- Purpose: take charging current from a dock's sprung finger into a robot.
- Datum: the centre of the strip's seat, a flat vertical plastic face on the robot's back.
- Finger: lands within 20 mm of the centre sideways and 4 mm in height, and slides a little as the robot docks.
- Current: 4 A at 29.2 V.
- Seat: M3 threads 30 mm to either side of the centre, and an 8 mm hole at the centre for a soldered lead.
- A second contact of opposite polarity is centred 30 mm above or below.
- The seat face is 104 mm wide over its rounded edges, and flat over the middle 96 mm. Nothing may stand out more than 6 mm, or it would pass the bumper.
- Wiped with chlorine disinfectants.
- 600 a year.

Copper solders easily and makes 4 A trivial: the section is 14 × 3 = 42 mm². Bare copper would tarnish under disinfectant, so the strip is nickel plated after tumbling. It is flat, and laser cutting from sheet needs no die for 600 a year.

A strip 80 × 14 mm with round ends covers the finger's landing area, with 3 mm to spare in height. It leaves 30 − 14 = 16 mm between the two polarities.

Two countersunk M3 screws hold it, 60 mm apart, outside the 20 mm landing zone. The countersinks are 6.8 mm across for heads of 6.72 mm, so no head stands proud to catch the finger. At 3 mm thickness, 1.3 mm of metal remain under each 1.7 mm deep countersink. The middle has no hole: the lead is soldered to the back there before fitting, and lies in the seat's opening.

The model, in CadQuery:

```python
"""Contact strip, drawn lying flat: the seat's centre is the origin, the strip's back is on z = 0, and z points out from the robot."""

import cadquery as cq

CONTACT = (80, 14, 3)
CONTACT_PITCH = 60
CONTACT_SINK = 6.8
CLEAR = {3: 3.4, 4: 4.5, 5: 5.5, 6: 6.6, 10: 10.2}  # holes that screws pass through
SIDES = (-1, 1)

strip = (
    cq.Workplane("XY")
    .slot2D(*CONTACT[:2])
    .extrude(CONTACT[2])
    .faces(">Z")
    .workplane(origin=(0, 0, CONTACT[2]))
    .pushPoints([(side * CONTACT_PITCH / 2, 0) for side in SIDES])
    .cskHole(CLEAR[3], CONTACT_SINK, 90)
)

result = strip
```
